Each side of a six-wheeled robot has an arm that swings 1.8° either way on a 36 mm pivot tube and passes the front caster's load back to a roller on the neighbouring rocker. From the pivot axis, the caster pushes up with as much as 2 kN at 106 ahead, through a 12 mm mounting plate whose underside lies 43 above the axis and which reaches 11 behind it, with a slot that starts 5 behind it; the roller, 22 in diameter and 12 wide, stands 148 behind and 99 above, and travels 7.5 each way along the line from the pivot. The arm has 18 mm of width between a frame web and the rocker, works in dust without lubrication, and is needed 800 times a year.

Moments about the pivot give the roller's force: 2 kN × 106 / 178 = 1.2 kN. A flat 12 mm plate of S355 matches the roller's width and leaves 6 mm of side room in the gap.

The roller runs in an open fork on the line from the pivot, so it slides along the slot while the arm swings. The slot is 22.1 wide, for 0.1 of play. Its closed end leaves 3.5 beyond the roller's travel. The upper prong is 14 deep. With the roller at its outermost, 1.2 kN × 18.5 mm gives about 57 MPa.

At the front a notch takes the mounting plate, and the two slide into each other before welding. The eye leaves 7 mm round the tube.

The outline is laser-cut. The bore and the roller's track are machined, the track from the bore, because their distance and angle set the motion. Two 6.6 mm holes hold the plate for that.

The part in CadQuery (millimetres):

```python
"""Caster arm."""

import math
import cadquery as cq

TAB_PLAY = 0.2
CASTER_TOP = 105
PIVOT_Y = 214
PIVOT_Z = 62
FORK_T = 12
ROLLER_D = 22
ROLLER_REACH, ROLLER_PLAY = 178, 0.1
FORK_SPAN = (ROLLER_REACH - 11, ROLLER_REACH + 16)
FORK_ANGLE = math.degrees(math.acos(ROLLER_REACH / PIVOT_Y))  # arm and rocker swing by equal angles
TUBE_D = 36
SHOE_T, SHOE_ROOT, SHOE_JAW = 12, 209, 15


def polar(r, degrees, centre=(0, 0)):
    return centre[0] + r * math.cos(math.radians(degrees)), centre[1] + r * math.sin(math.radians(degrees))


def plate(points, t):
    """A polygonal plate; the third number rounds that corner."""
    body = cq.Workplane("XY").polyline([p[:2] for p in points]).close().extrude(t)
    for x, y, r in points:
        body = body.edges(cq.selectors.NearestToPointSelector((x, y, t / 2))).fillet(r)
    return body


CLEAR = {3: 3.4, 4: 4.5, 5: 5.5, 6: 6.6, 8: 9, 10: 11}
FAR = 700
PIVOT_EYE_R, FIXTURE_HOLES = 25, ((24, 48), polar(130, FORK_ANGLE))


def fork_slot():
    """The roller's track in the caster arm."""
    width = ROLLER_D + ROLLER_PLAY
    return (
        cq.Workplane("XY")
        .moveTo(*polar(FORK_SPAN[1], FORK_ANGLE))
        .slot2D(2 * (FORK_SPAN[1] - FORK_SPAN[0]) + width, width, FORK_ANGLE)
        .extrude(FORK_T)
    )


def make_caster_arm():
    """x runs rearward and y up from the pivot."""
    along = lambda u, v, r: (*polar(v, FORK_ANGLE + 90, polar(u, FORK_ANGLE)), r)
    shoe, eye = CASTER_TOP - PIVOT_Z, PIVOT_EYE_R
    high = shoe + SHOE_T + SHOE_JAW
    arm = plate([(-eye, high, 3), (-eye, -eye, 24), (10, -eye, 25), along(FORK_SPAN[1], -21, 2), along(FORK_SPAN[1], 25, 4), (58, high, 40)], FORK_T)
    shoe_slot = (
        cq.Workplane("XY")
        .box(FAR + PIVOT_Y - SHOE_ROOT, SHOE_T + TAB_PLAY, FORK_T, centered=False)
        .translate((-FAR, shoe - TAB_PLAY, 0))
    )
    return (
        arm.cut(shoe_slot)
        .cut(fork_slot())
        .faces(">Z")
        .workplane(origin=(0, 0, FORK_T))
        .cskHole(TUBE_D, TUBE_D + 1, 90)  # H7 bore, with a lead-in of 0.5 on top
        .pushPoints(FIXTURE_HOLES)
        .hole(CLEAR[6])
    )


result = make_caster_arm()
```
